Datum: the panel's front face; x left, y up from the floor, z forward, in mm.

This panel closes a robot's nose, an opening 220 x 204, R38, centred at y 282 and running forward to z 35; line it to the front edge. Behind, the hood's inside is 248 wide, from y 170.5 to 396, R48. Six M4 screws at (±117,216), (±117,282), (±117,348) clamp the panel to the nose, whose inserts can be 0.4 off.

Four slats, 184 x 8, sit at y 295, 262.5, 230 and 197.5. Each has 3 mm pegs at x ±84 and 3.5 mm screws at x ±72; from side to side they can be 0.6 off. Warm air must leave under them through a 124 x 90 x 4 foam mat behind, centred at y 254.5, with 3 mm holes at (±50,±16) from its middle.

A camera, 96 x 20, looks out at y 339. Its bracket lies at z -10.5, with 2.9 tapping screws at x ±56.

60 a year, outdoors.

A deep lining, pegs, bosses and slots in one piece, 60 times a year: that suits powder-printed PA12, dyed black, with no tool to pay for.

The base is 3 mm thick and fits the hood's inside with 0.3 mm of play. From it a collar runs 35 mm forward through the nose. Its wall is 1.2 mm at the front edge and 4.2 mm at the root.

Print error decides the holes. Each slat is located by one round peg hole; the peg and screw on the other side get slots 1.5 mm longer than wide, hidden behind the slat. The M4 holes are 4.8 mm.

Three air slots, 110 x 8 mm, lie directly under the upper three slats, which shield them from rain. Four 4 mm pegs grip the foam mat in its holes.

The camera opening has 0.3 mm of play all round. Two 8 mm bosses reach back to the bracket, with 2.3 mm pilot holes for its screws.

CAD program (build123d, mm):

```python
"""Front panel. A tray that lines the nose. z points forward from its face, y up."""

from build123d import *

WIDTH = 252
ROOF_Z = 398
HOOD_R = 50
HOOD_T = 2
NOSE_L, NOSE_Z0 = 24, 166
NOSE_Z = (NOSE_Z0 + ROOF_Z) / 2
MOUTH_W, MOUTH_H, MOUTH_R = 220, 204, 38
SPIGOT_L = 11
NOSE_PLAY = 0.3
PANEL_T = 3
PANEL_LIP = 1.2
PANEL_TAPER = 3
SLATS = 4
SLAT_T = 8
SLAT_Z = 295
SLAT_PITCH = 32.5
SLAT_SCREW_X = 72
SLAT_PEG_X = 84
PEG_D = 3
SLAT_FLOAT = 1.5  # a slat's left peg locates it; its right peg and screw lie in slots, this much longer than wide
VENT_L, VENT_W, FILTER, FILTER_PEG, FILTER_PEG_D = 110, 8, (124, 90, 4), (50, 16), 4  # air outlets under the slats
CAMERA_W, CAMERA_H, CAMERA_OUT, CAMERA_Z = 96, 20, 9.5, 339
CAMERA_L = 20
BRACKET_X = 56
NOSE_SCREW_X = 117
HOOP_SCREW_PITCH = 66
NOSE_SCREW_HOLE = 4.8  # ISO 273 coarse for M4, since the nose is printed
TUBE, FRAME_Z = 25, 145.5
SILL_Z = FRAME_Z + TUBE
CLEAR = {3: 3.4, 3.5: 3.8, 4: 4.5, 5: 5.5, 6: 6.6, 8: 9}  # clearance holes
PILOT = {2.9: 2.3, 3.5: 2.6}  # for tapping screws in nylon
UP, DOWN = (Align.CENTER, Align.CENTER, Align.MIN), (Align.CENTER, Align.CENTER, Align.MAX)


def corners(a, b):
    return [(a, b), (-a, b), (-a, -b), (a, -b)]


def hood_outline(inset, bottom):
    """The hood's cross-section, less inset, from this height up."""
    with BuildSketch() as outline:
        with Locations((0, bottom)):
            Rectangle(WIDTH - 2 * inset, ROOF_Z - inset - bottom, align=(Align.CENTER, Align.MIN))
        fillet(outline.vertices().group_by(Axis.Y)[-1], HOOD_R - inset)
    return outline.sketch


NOSE_SCREWS = [(x, NOSE_Z + k * HOOP_SCREW_PITCH) for x in (NOSE_SCREW_X, -NOSE_SCREW_X) for k in (-1, 0, 1)]
SLAT_HEIGHTS = [SLAT_Z - k * SLAT_PITCH for k in range(SLATS)]
FILTER_Z = SLAT_HEIGHTS[1] - (SLAT_T + VENT_W) / 2


def mouth(inset):
    """The nose's opening, less inset."""
    with BuildSketch() as opening:
        with Locations((0, NOSE_Z)):
            RectangleRounded(MOUTH_W - 2 * inset, MOUTH_H - 2 * inset, MOUTH_R - inset)
    return opening.sketch


deep, boss = NOSE_L + SPIGOT_L, CAMERA_L - CAMERA_OUT
with BuildPart() as panel:
    extrude(hood_outline(HOOD_T + NOSE_PLAY, SILL_Z + NOSE_PLAY), amount=-PANEL_T)
    extrude(mouth(NOSE_PLAY), amount=deep)
    with BuildSketch():
        add(mouth(NOSE_PLAY + PANEL_LIP + PANEL_TAPER))
    with BuildSketch(Plane.XY.offset(deep)):
        add(mouth(NOSE_PLAY + PANEL_LIP))
    loft(mode=Mode.SUBTRACT)
    with BuildSketch():
        with Locations((0, CAMERA_Z)):
            RectangleRounded(CAMERA_W + 0.6, CAMERA_H + 0.6, 3.3)
        with Locations(*[(0, z - (SLAT_T + VENT_W) / 2) for z in SLAT_HEIGHTS[:-1]]):
            SlotOverall(VENT_L, VENT_W)
        for x, diameter in ((SLAT_SCREW_X, CLEAR[3.5]), (SLAT_PEG_X, CLEAR[PEG_D])):
            with Locations(*[(x, z) for z in SLAT_HEIGHTS]):
                Circle(diameter / 2)
            with Locations(*[(-x, z) for z in SLAT_HEIGHTS]):
                SlotCenterToCenter(SLAT_FLOAT, diameter)  # behind the slats
        with Locations(*NOSE_SCREWS):
            Circle(NOSE_SCREW_HOLE / 2)
    extrude(amount=-PANEL_T, mode=Mode.SUBTRACT)
    with Locations(*[(x, FILTER_Z + z, -PANEL_T) for x, z in corners(*FILTER_PEG)]):  # the filter is pushed on these
        Cylinder(FILTER_PEG_D / 2, FILTER[2], align=DOWN)
    with Locations(*[(x, CAMERA_Z, -boss) for x in (BRACKET_X, -BRACKET_X)]):  # for the camera bracket
        Cylinder(4, boss - PANEL_T, align=UP)
        Cylinder(PILOT[2.9] / 2, boss - 1.5, align=UP, mode=Mode.SUBTRACT)

result = panel.part
```
